- A technician draws a rack computer of up to 25 kg out of its rack by two of these, one at each front corner.
- Each must bear a pull of 200 N straight forward, on either of its long sides, without yielding.
- It seats on two bosses of a cast bracket, in one plane. Two M3 screws come up through them, 60 mm apart on a vertical line, and stand 3.1 mm proud of the seat.
- The bracket's rim below is 33 mm wide and 65 mm high; the handle should follow it. The pocket inside the rim is for the fingers.
- Bare hands touch it daily for years, in dry indoor air.
- 20,000 a year.

Bare hands and long wear call for a metal that needs no coating, so the handle is 304 stainless rod, bent to a closed loop and polished. On its centre line the loop is 28 x 60 mm with 7 mm corners, which follows the rim and leaves a 22 x 54 mm opening.

The screws enter the middle of the two short sides. There the thread is 3.9 mm deep and the drill goes to 4.7 mm. In 6 mm rod that leaves 1.3 mm of metal; in 5 mm rod it would leave 0.3 mm.

A pull of 200 N on one long side puts 100 N x 14 mm = 1,400 N·mm on each drilled section. With about 9.7 mm³ of section modulus left, that is 145 MPa, against 205 for soft 304.

The rod's ends meet in the middle of a long side, away from bends and threads, and are butt-welded and dressed.

The model, in FreeCAD:

```python
"""Handle. A loop of bright-drawn rod, whose ends meet in the middle of its outer upright."""

import FreeCAD as App
import Part
from FreeCAD import Vector

LOOP_W = 28
LOOP_H = 60
LOOP_R = 7
ROD = 6
LOOP_SCREWS = [(0, LOOP_H / 2), (0, -LOOP_H / 2)]
LOOP_TAP = 3.9
LOOP_DRILL = 4.7

x, y, z = LOOP_W / 2, LOOP_H / 2, ROD / 2
cx, cy = x - LOOP_R, y - LOOP_R
up = Vector(0, 0, 1)

loop = Part.Wire([
    Part.makeLine(Vector(x, 0, z), Vector(x, cy, z)),
    Part.makeCircle(LOOP_R, Vector(cx, cy, z), up, 0, 90),
    Part.makeLine(Vector(cx, y, z), Vector(-cx, y, z)),
    Part.makeCircle(LOOP_R, Vector(-cx, cy, z), up, 90, 180),
    Part.makeLine(Vector(-x, cy, z), Vector(-x, -cy, z)),
    Part.makeCircle(LOOP_R, Vector(-cx, -cy, z), up, 180, 270),
    Part.makeLine(Vector(-cx, -y, z), Vector(cx, -y, z)),
    Part.makeCircle(LOOP_R, Vector(cx, -cy, z), up, 270, 360),
    Part.makeLine(Vector(x, -cy, z), Vector(x, 0, z)),
])

section = Part.Wire([Part.makeCircle(ROD / 2, Vector(x, 0, z), Vector(0, 1, 0))])
handle = loop.makePipeShell([section], True, False)

for sx, sy in LOOP_SCREWS:
    below = Vector(sx, sy, -1)
    tap = Part.makeCylinder(3 / 2, LOOP_TAP + 1, below)
    drill = Part.makeCylinder(2.5 / 2, LOOP_DRILL + 1, below)
    handle = handle.cut(tap).cut(drill)

result = handle
Part.show(result)
```
